Two identical keys go with each outlet, 60,000 a year, all with one code, and they should work either way up. Measured from the plug's face, six wafers, each 0.91 mm thick, stand at 2.6 mm and every 2.1 mm after that, and need the blade's edge at 2.3, 2.9, 2.3, 1.7, 2.3 and 1.7 mm from its middle line. The keyway is 2.4 × 6.0 mm and 15.4 mm deep, with two wards on each broad side, 1.5 mm off the middle line, that stand out 0.34 mm at the face and 0.48 mm at the bottom. It turns the lock with up to 0.3 N·m and hangs on a ring of 0.8 mm wire.

Since every key has the same code, I blank it with the outline from 1.9 mm brass instead of cutting keys one by one. Both edges carry the code, so either way up works.

Each cut has a 1.1 mm flat for the 0.91 mm wafer. Neighbouring cuts differ by 0.6 mm over 1.0 mm, a ramp of 31°, which lifts the wafers without jamming. The 15 mm blade narrows to 1.2 mm at its tip to enter under them. The 7.4 mm shank is wider than the keyway, so its shoulders stop on the plug's face and set the depth. Two flutes milled in each face clear the wards and deepen from 0.45 to 0.6 mm toward the tip, as the wards grow. The bow is 18 mm wide for the fingers, with bevelled edges and a 5 mm eye. Nickel plating covers it all.

CAD program (CadQuery, mm):

```python
"""Key."""

import cadquery as cq

KEY_T, BLADE_L, BLADE_W, TIP_W, SHANK_L, SHANK_W = 1.9, 15, 5.8, 1.2, 5.3, 7.4
BOW_END, BOW_W, BOW_NECK_W, BOW_END_W, BOW_BEVEL = 24.5, 18, 11.4, 15, (1.4, 0.3)
BOW_R, EYE_X, EYE_D = 1.5, 19.3, 5
CUTS = {"A": 1.7, "B": 2.3, "C": 2.9}  # half the blade's width in a cut
CODE, FIRST_CUT, CUT_PITCH, CUT_FLAT = "BCBABA", 2.6, 2.1, 1.1
FLUTE_Y, FLUTE_DEEP, FLUTE_TIP, FLUTE_RUNOUT = 1.5, 0.45, 0.6, 4.5  # depths at shoulder and tip


def cut_depth(i):
    return FIRST_CUT + i * CUT_PITCH


def bitting():
    """One edge of the blade from the shoulder to the last cut: a flat for each wafer, and ramps between them."""
    start = [(0, BLADE_W / 2), (cut_depth(-1) + CUT_FLAT / 2, BLADE_W / 2)]
    return start + [(cut_depth(i) + side * CUT_FLAT / 2, CUTS[cut]) for i, cut in enumerate(CODE) for side in (-1, 1)]


def bow_rim():
    """The corners of the bow's bevelled edge, clockwise from neck to neck."""
    half = [(-BOW_END, BOW_END_W / 2), (-EYE_X, BOW_W / 2), (-SHANK_L, BOW_NECK_W / 2)]
    return [(x, -y) for x, y in half[::-1]] + half


def key_outline():
    """The flat key, with the same code on both edges of its blade."""
    half = [(-SHANK_L, SHANK_W / 2), (0, SHANK_W / 2), *bitting(), (BLADE_L, TIP_W / 2)]
    return [(x, -y) for x, y in half] + half[::-1] + bow_rim()[::-1]


width, drop = BOW_BEVEL
key = (
    cq.Workplane("XY")
    .polyline(key_outline())
    .close()
    .moveTo(-EYE_X, 0)
    .circle(EYE_D / 2)
    .extrude(KEY_T / 2)
    .edges("|Z")
    .filter(lambda e: abs(e.Center().y) > SHANK_W / 2 + 1)
    .fillet(BOW_R)
)

# Bevel round the bow
corners = [cq.Vector(x, y, 0) for x, y in bow_rim()]
rim = cq.Wire.makePolygon(corners).fillet(BOW_R)
bevel = (
    cq.Workplane(cq.Plane(origin=corners[0], xDir=(0, 0, 1), normal=corners[1] - corners[0]))
    .polyline([(KEY_T / 2 - 2 * drop, -width), (KEY_T / 2, -width), (KEY_T / 2, width)])
    .close()
    .sweep(rim, transition="transformed")
)
key = key.cut(bevel)

# Two flutes for the wards, deeper toward the tip and running out in the shank
flutes = (
    cq.Workplane("YZ")
    .pushPoints([(y, KEY_T / 2 - FLUTE_DEEP + 1) for y in (-FLUTE_Y, FLUTE_Y)])
    .polygon(4, 2)
)
to_tip = cq.Vector(BLADE_L, 0, FLUTE_DEEP - FLUTE_TIP)
to_bow = cq.Vector(-FLUTE_RUNOUT, 0, FLUTE_DEEP).normalized() * SHANK_L
for direction in (to_tip, to_bow):
    for flute in flutes.vals():
        key = key.cut(cq.Workplane(obj=cq.Solid.extrudeLinear(flute, [], direction)))

result = key.mirror("XY", union=True)
```
